A finishing machine's stand surrounds its motor and carries 56 kg on six springs, in wet grit, within 600 mm square; 500 a year. From the centre line and the foot's underside, the springs' 32 mm seats lie 294 mm up at 157 mm radius, every 60° from 30°, with M8 bolts in 12 mm sleeves nutted from below, and a motor unit 224 mm wide is lowered between them. Three 20 mm wide pads snap in by 8 mm stems at 211 mm radius, at 60°, 90°, 120° and every 120° on; a 124 x 80 mm switch panel, screwed at 110 x 44 mm round an 88 x 62 mm gasket opening, sits at 62°, 195 mm out and 125 mm up; a guard 176 mm wide comes out at 137°, 66 to 109 mm up; M4 cord clips sit at (-151, -53), (-144, 1) and (-70, 127).

A large hollow stand at 500 a year suits rotomoulding: one simple mould, and HDPE that stands water and grit. The wall is an even 8 mm with rounded corners, and the openings are routed afterwards.

The cone widens to about 470 mm at the foot, which turns in to a 194 mm radius. That gives the pads a flat seat and leaves a 388 mm opening for reaching the nuts. The 256 mm deck opening clears the motor unit by 16 mm a side and still leaves flat deck under every spring seat. Holes of 12.5 mm pass the sleeves, so the bolts tighten on steel and not on plastic that creeps.

The service opening, 184 x 130 mm, gives the guard 4 mm a side and leaves some 60 mm above it for a hand. The switch panel gets a flat set into the cone. It leans 2° so that it leaves the mould.

The model, in CadQuery:

```python
"""Base."""

import math
import cadquery as cq

FOOT_ARC = 60
FOOT_CIRCLE_R = 211
FOOT_COUNT = 3
FOOT_START = 90
FOOT_STEM_ANGLES = (-FOOT_ARC / 2, 0, FOOT_ARC / 2)
FOOT_STEM_D = 8
BASE_H, BASE_WALL, BASE_FOOT_R = 294, 8, 11
BASE_SECTION = [(0, 0), (238, 0, BASE_FOOT_R), (217, 94, 300), (184, BASE_H, 12), (0, BASE_H)]
DECK_OPENING_R = 128
FLOOR_OPENING_R = 194
SERVICE_W, SERVICE_H, SERVICE_CORNER_R, SERVICE_DEPTH = 184, 130, 25, 38  # the eccentric weights on the motor's shaft are set through it, with the machine upright and loaded
SERVICE_ANGLE, SERVICE_OUT, SERVICE_Z, SERVICE_LEAN = 137, 218, 105, 10  # in the back; it also lets cooling air in
NICHE_ANGLE, NICHE_OUT, NICHE_Z, NICHE_DRAFT = 62, 195, 125, 2  # flat for the switch panel, clear of the bowl's drain hose, which hangs outside at 106°
NICHE_BELOW, NICHE_SLOPE, NICHE_R = 54, 35, 10  # its sloping sill
ROTO_EDGE_R = 6
ROTO_SKIN_R = 1.5
SPRING_COUNT, SPRING_CIRCLE_R, SPRING_START = 6, 157, 30
SLEEVE_D = 12
PANEL_SCREW_X = 110
PANEL_SCREW_Y = 44
WINDOW_W, WINDOW_H, WINDOW_R = 88, 62, 12
DECK_CLIPS, UNDER_CLIP = [(-161, -48, 153), (-135, -5, -32)], (-63, 119, -48)  # x, y and turn
CORD_CLIP_REACH = 11
CLEAR = {4: 4.5, 8: 9, 12: 12.5, 16: 16.5}


def on_side(angle, out, z, lean):
    """A place on the side of the base, facing out and leaning back."""
    return (cq.Location((0, 0, 0), (0, 0, 1), angle + 90)
            * cq.Location((0, -out, z))
            * cq.Location((0, 0, 0), (1, 0, 0), 90 - lean))


SERVICE_IN_BASE = on_side(SERVICE_ANGLE, SERVICE_OUT, SERVICE_Z, SERVICE_LEAN)
PANEL_IN_BASE = on_side(NICHE_ANGLE, NICHE_OUT, NICHE_Z, NICHE_DRAFT)


def outline(corners):
    sketch = cq.Sketch().polygon([corner[:2] for corner in corners + corners[:1]])
    for x, y, *radius in corners:
        if any(radius):
            nearest = cq.selectors.NearestToPointSelector((x, y, 0))
            sketch = sketch.reset().vertices(nearest).fillet(radius[0])
    return sketch.reset()


def inset(corners, wall):
    """The section one wall further in; its corners run anticlockwise."""
    inner = []
    for before, (r, z, *radius), after in zip(corners[-1:] + corners, corners, corners[1:] + corners[:1]):
        come = cq.Vector(r - before[0], z - before[1], 0).normalized()
        go = cq.Vector(after[0] - r, after[1] - z, 0).normalized()
        shift = cq.Vector(-come.y - go.y, come.x + go.x, 0) * (wall / (1 + come.dot(go)))
        rounded = sum(radius) - wall * math.copysign(1, come.cross(go).z)
        inner.append((r + shift.x, z + shift.y, max(rounded, ROTO_SKIN_R)) if r else (0, z + shift.y))
    return inner


def turned(corners, wall=0):
    """A section revolved about z; with wall, the room inside it."""
    section = outline(inset(corners, wall) if wall else corners)
    return cq.Workplane("XZ").placeSketch(section).revolve(360, (0, 0, 0), (0, 1, 0))


def base_body(wall=0):
    """The base as its mould shapes it; with wall, the room inside."""
    slope = math.radians(NICHE_SLOPE)
    sill = -NICHE_BELOW - wall * math.tan(math.pi / 4 - slope / 2)
    niche = outline([(BASE_H, -wall), (sill, -wall, NICHE_R + wall), (sill - 60 * math.tan(slope), 60 - wall), (BASE_H, 60 - wall)])
    cutter = cq.Workplane("YZ", origin=(-BASE_H, 0, 0)).placeSketch(niche).extrude(2 * BASE_H)
    body = turned(BASE_SECTION, wall).cut(cutter.val().moved(PANEL_IN_BASE))
    if not wall:
        # the rim of the niche is the only edge that is neither straight nor round
        body = body.edges().filter(lambda e: e.geomType() not in ("LINE", "CIRCLE")).fillet(ROTO_EDGE_R)
    return body


base = base_body().cut(base_body(BASE_WALL))

floor = cq.Workplane("XY", origin=(0, 0, -BASE_WALL))
base = base.cut(floor.circle(FLOOR_OPENING_R).extrude(3 * BASE_WALL))
for angle in FOOT_STEM_ANGLES:
    base = base.cut(
        floor.polarArray(FOOT_CIRCLE_R, FOOT_START + angle, 360, FOOT_COUNT)
        .circle(FOOT_STEM_D / 2)
        .extrude(3 * BASE_WALL)
    )

deck = cq.Workplane("XY", origin=(0, 0, BASE_H - 2 * BASE_WALL))
base = base.cut(deck.circle(DECK_OPENING_R).extrude(3 * BASE_WALL))
base = base.cut(
    deck.polarArray(SPRING_CIRCLE_R, SPRING_START, 360, SPRING_COUNT)
    .circle(CLEAR[SLEEVE_D] / 2)
    .extrude(3 * BASE_WALL)
)
clip_holes = [
    (x - CORD_CLIP_REACH * math.cos(math.radians(turn)), y - CORD_CLIP_REACH * math.sin(math.radians(turn)))
    for x, y, turn in [*DECK_CLIPS, UNDER_CLIP]
]
base = base.cut(deck.pushPoints(clip_holes).circle(CLEAR[4] / 2).extrude(3 * BASE_WALL))

# window and screw holes of the switch panel
panel = cq.Workplane(cq.Plane(PANEL_IN_BASE)).workplane(offset=2 * BASE_WALL)
window = cq.Sketch().rect(WINDOW_W, WINDOW_H).vertices().fillet(WINDOW_R).reset()
base = base.cut(panel.placeSketch(window).extrude(-4 * BASE_WALL))
base = base.cut(
    panel.rarray(PANEL_SCREW_X, PANEL_SCREW_Y, 2, 2).circle(CLEAR[4] / 2).extrude(-4 * BASE_WALL)
)

# service opening
service = cq.Sketch().rect(SERVICE_W, SERVICE_H).vertices().fillet(SERVICE_CORNER_R).reset()
base = base.cut(cq.Workplane(cq.Plane(SERVICE_IN_BASE)).placeSketch(service).extrude(-SERVICE_DEPTH))

result = base
```
